When the hood of a sweeper is open, a 4 mm steel prop with a forked head stands under a square tube on the hood's frame, 30 mm across with 2 mm walls. The fork holds the tube fore and aft but could slide off sideways; this piece, at the tube's outer end, has to stop it. That end lies 18 mm beyond the prop's outer face, while play lets the prop lean outward by an estimated 14 mm, and with the hood shut the body's side is 20 mm beyond the tube's end. Allow for a sideways push by hand of 150 N on the prop's head. The tube's other end is closed by welding, and the whole frame is stoved after coating; 300 a year.

A plate across the tube's end is the shortest way to make a shoulder there, and it takes only 3 mm of the 20 mm beside the body. It is laser cut from S235, 40 x 60 mm, with 5 mm corners.

It stands 5 mm proud of the tube at the top and sides, which gives a ledge for a fillet weld. Below, it hangs down 25 mm and covers the side of the prop's head. The prop leans 14 mm at most and the plate is 18 mm away, so in normal use they don't touch. A push of 150 N at the lower edge gives 150 x 25 / 60 = 63 MPa beside the tube.

The plate would seal the tube, and air trapped in it would blow through the weld or the coating when heated. A 4.5 mm hole in line with the tube's middle lets it out.

CAD program (CadQuery, mm):

```python
"""Prop stop."""

import cadquery as cq

SHEET = 3
TUBE = 30
STOP_DROP = 25
AIR_HOLE = 4.5

half = TUBE / 2 + 5
bottom = -TUBE / 2 - STOP_DROP

result = (
    cq.Workplane("XY")
    .center(0, (bottom + half) / 2)
    .rect(2 * half, half - bottom)
    .extrude(SHEET)
    .edges("|Z")
    .fillet(5)
    .faces(">Z")
    .workplane(origin=(0, 0, 0))
    .hole(AIR_HOLE)
)
```
